- Housing of a seed roller: seed comes in from a hopper above and drops singly into a furrow opener below. It lifts out by hand with the hopper.
- Datum: roller axis in the row's middle; y forward, z up.
- Roller: 60 × 20 mm; seed stands 0.7 mm proud. Shaft 14 mm on the left, 12 mm on the right. The roller must come out too.
- Hopper neck: 52 × 56 mm outside at its lower end (y 7, z 47), 1 mm larger 14 mm higher. Two M5 screws, one through its left wall and one through its right (y 7, z 54), hold it.
- Frame: side plates 84 mm apart; a removable 10 mm pin at (−46, 18), a fixed 10 mm spacer at (48, 30).
- A 76 mm gear on the shaft, 25 to 33 mm left, is driven from a pinion 30° below forward, with about 55 N.
- Opener: top at z −67, or up to 24 mm lower when set for deeper sowing; 24 mm wide, y −50 to −11.
- It also holds a brush, a felt and an ejector blade.
- Dusty. 400 a year.

Funnel, chamber, cross tube and fork open in different directions, so a mould would need several slides. At 400 a year I sinter it from PA12 with 3 mm walls.

The chamber has 31.2 mm radius, which clears a proud seed by 0.5 mm, and 0.3 mm beside the roller. The throat widens into a socket round the hopper's neck. Below, a rear wall and two sides lead seed into the opener; the front stays open, so the roller can leave forward and down once its shaft is drawn. These walls end at z −64, 3 mm above the opener at its highest, but 27 mm above it when it is set deepest. The opener is only 1.7 mm wider than the chute at each side, so over that gap a bouncing seed can miss it. As drawn, the meter therefore misses the need at deep settings. The rear wall and sides must run on to z −95 between y −34 and −12, narrowing to 21 mm outside with 1.5 mm walls, so that they end inside the opener at every depth. Pulled 14 mm off the spacer, they reach back to y −46 and still clear the opener's rear at −50.

For quick removal a fork hooks over the spacer, and a tube takes the pin. The fork points 30° below forward, along the line between gear and pinion, so pulling it off the spacer draws the teeth straight apart. The tube is 83 mm long and so centres the meter between the plates. Shaft bosses are 22 mm across, and their bores have 0.3 mm of play. The brush's screw sits in a slot for adjustment.

CAD program (CadQuery, mm):

```python
"""Meter."""

from math import cos, radians, sin
import cadquery as cq

CLEAR = {3: 3.4, 4: 4.5, 5: 5.5, 6: 6.6, 8: 9, 10: 11}  # ISO 273, medium
BOARD_PILOT = 2.3
ROW_HALF = 42
ROW_PIN = 10
ROW_HOLE = 10.4
ROW_PLAY = 0.5
ROLLER_AT = (-19, 185)
MESH_ANGLE = -30
SHAFT_D = 14
JOURNAL = 12
ROLLER_D = 60
ROLLER_W = 20
HOPPER_Y, HOPPER_Z, HOPPER_WALL, NECK_H = -12, 232, 2, 14
HOPPER = ((0, 52, 56), (NECK_H, 53, 57), (70, 80, 116), (112, 84, 124))  # height, width, length
METER_WALL, METER_BOSS, METER_FORK, METER_PIN, CHUTE_Z = 3, (22, 18), (48, 30), (-46, 18), -64
THROAT_Y = (-21, 17.6)
THROAT_Z = 30
BRUSH_SCREW_Z = 35
EXIT_ANGLE, FELT, FELT_SQUEEZE = -40, (14, 20, 3), 0.3  # the roller comes out this way; the felt keeps fine seed from running past it
EJECTOR_T = 0.5
EJECTOR_SCREWS = ((29, -38), (39, -38))


def facing(at, way):
    """A workplane at a point, with its z along way and its x along y."""
    return cq.Workplane(cq.Plane(origin=at, xDir=(0, 1, 0), normal=way))


def side_plane(x, at=(0, 0), angle=0):
    """A workplane across x, with its origin at (y, z) and turned by an angle."""
    a = radians(angle)
    return cq.Workplane(cq.Plane(origin=(x, *at), xDir=(0, cos(a), sin(a)), normal=(1, 0, 0)))


HOPPER_R, NECK_PLAY, PRINT_PLAY = 9, 0.1, 0.3
CHAMBER_HALF, CHAMBER_R = ROLLER_W / 2 + PRINT_PLAY, ROLLER_D / 2 + 1.2  # clears a seed in its pocket by 0.5
NECK_AT = (HOPPER_Y - ROLLER_AT[0], HOPPER_Z - ROLLER_AT[1])
FELT_SEAT = (1, ROLLER_D / 2 - FELT_SQUEEZE + FELT[2])


def funnel(grow):
    """The sections (height, width, rear, front, corner) from the throat up to the hopper's neck, grown by a wall."""
    (y, z), (_, w, l) = NECK_AT, HOPPER[0]
    inset = 0 if grow else HOPPER_WALL
    return [
        (THROAT_Z - grow, 2 * (CHAMBER_HALF + grow), THROAT_Y[0] - grow, THROAT_Y[1] + grow, 0.2 + grow),
        (z, w + 2 * (grow - inset), y - l / 2 - grow, y + l / 2 + grow - inset, HOPPER_R + grow - inset),
    ]


def neck(grow):
    return [
        (NECK_AT[1] + z, w + 2 * grow, NECK_AT[0] - l / 2 - grow, NECK_AT[0] + l / 2 + grow, HOPPER_R + grow)
        for z, w, l in HOPPER[:2]
    ]


def lofted(sections):
    sketches = [
        cq.Sketch().rect(w, front - rear).vertices().fillet(corner).moved(cq.Location((0, (rear + front) / 2, z)))
        for z, w, rear, front, corner in sections
    ]
    return cq.Workplane("XY").placeSketch(*sketches).loft(ruled=True)


def make_meter():
    """Origin on the roller's axis. Its fork goes over a spacer, and a pin through its tube locks it."""
    r, half, eye, arms = CHAMBER_R + METER_WALL, CHAMBER_HALF + METER_WALL, ROW_PIN / 2 + METER_WALL, ROW_PIN + 9
    (pin_y, pin_z), rear = METER_PIN, THROAT_Y[0] - METER_WALL

    meter = (
        side_plane(-half)
        .polyline([
            (-r, CHUTE_Z), (14, CHUTE_Z), (r, -10), (r, NECK_AT[1]), (rear, NECK_AT[1]),
            (rear, pin_z + eye - 1), (pin_y, pin_z + eye - 1), (pin_y, pin_z - eye + 1), (-r, 2),
        ])
        .close()
        .extrude(2 * half)
    )
    for y, z, radius in ((14, CHUTE_Z, 4), (r, -10, 30), (rear, pin_z + eye - 1, 2), (-r, 2, 6)):
        meter = meter.edges(cq.selectors.NearestToPointSelector((0, y, z))).fillet(radius)

    fork = side_plane(-half, METER_FORK, MESH_ANGLE).center(-7.5, 0).rect(29, arms).extrude(2 * half).edges("|X").fillet(2)
    fork = fork.cut(side_plane(-half, METER_FORK, MESH_ANGLE).center(10, 0).slot2D(20 + ROW_HOLE, ROW_HOLE).extrude(2 * half))
    # lead-in
    fork = fork.cut(side_plane(-half, METER_FORK, MESH_ANGLE).center(10, 0).polygon(4, 2 * 9.5).extrude(2 * half))

    meter = (
        meter.union(fork)
        .union(lofted(funnel(METER_WALL) + neck(METER_WALL)[1:]))
        .union(side_plane(0).circle(METER_BOSS[0] / 2).extrude(METER_BOSS[1], both=True))
        .union(side_plane(0, METER_PIN).circle(eye).extrude(ROW_HALF - ROW_PLAY, both=True))
    )

    # chamber, throat, chute and the roller's way out
    chamber = (
        side_plane(0)
        .moveTo(-CHAMBER_R, 0)
        .lineTo(-CHAMBER_R, CHUTE_Z)
        .lineTo(r, CHUTE_Z)
        .lineTo(r, 0)
        .lineTo(CHAMBER_R, 0)
        .threePointArc((0, CHAMBER_R), (-CHAMBER_R, 0))
        .close()
        .extrude(CHAMBER_HALF, both=True)
    )
    throat = (
        side_plane(0, (THROAT_Y[0], 0))
        .rect(THROAT_Y[1] - THROAT_Y[0], THROAT_Z, centered=False)
        .extrude(CHAMBER_HALF, both=True)
    )
    felt_edge = FELT_SEAT[0] - FELT[0] / 2
    way_out = (
        side_plane(0, angle=EXIT_ANGLE)
        .center(felt_edge, 0)
        .rect(r - felt_edge, FELT_SEAT[1], centered=False)
        .extrude(CHAMBER_HALF, both=True)
    )
    meter = meter.cut(chamber).cut(throat).cut(way_out)
    for sections in (funnel(0), neck(NECK_PLAY)):
        meter = meter.cut(lofted(sections))

    # the ejector's seat
    (a, across), (b, _) = EJECTOR_SCREWS
    seat = side_plane(-EJECTOR_T / 2, angle=EXIT_ANGLE)
    meter = meter.union(seat.center((a + b) / 2, across).slot2D(b - a + 11, 11).extrude(-CHAMBER_HALF))
    for at in EJECTOR_SCREWS:
        seat = side_plane(-EJECTOR_T / 2, angle=EXIT_ANGLE).pushPoints([at])
        meter = meter.cut(seat.circle(BOARD_PILOT / 2).extrude(-11))
        seat = side_plane(-EJECTOR_T / 2, angle=EXIT_ANGLE).pushPoints([at])
        meter = meter.cut(seat.circle(3.5).extrude(2 * half))  # for the driver

    for side, d in ((-1, SHAFT_D), (1, JOURNAL)):
        meter = (
            meter.copyWorkplane(facing((side * METER_BOSS[1], 0, 0), (side, 0, 0)))
            .pushPoints([(0, 0)])
            .cskHole(d + PRINT_PLAY, d + 1.2, 90, METER_BOSS[1])
        )
        meter = (
            meter.copyWorkplane(facing((side * (ROW_HALF - ROW_PLAY), *METER_PIN), (side, 0, 0)))
            .pushPoints([(0, 0)])
            .cskHole(ROW_PIN + PRINT_PLAY, ROW_PIN + 2, 90, ROW_HALF)
        )

    # screws square to the neck's outside
    for side in (1, -1):
        at = (side * (HOPPER[0][1] + HOPPER[1][1]) / 4, NECK_AT[0], NECK_AT[1] + NECK_H / 2)
        way = (side * 2 * NECK_H, 0, HOPPER[0][1] - HOPPER[1][1])
        meter = meter.cut(
            facing(at, way).workplane(offset=2 * METER_WALL).circle(CLEAR[5] / 2).extrude(-(2 * METER_WALL + 1))
        )

    # the brush is set in this slot
    return meter.cut(
        cq.Workplane("XZ", origin=(0, THROAT_Y[0], 0))
        .center(0, BRUSH_SCREW_Z)
        .slot2D(3 + CLEAR[4], CLEAR[4], 90)
        .extrude(METER_WALL)
    )


result = make_meter()
```
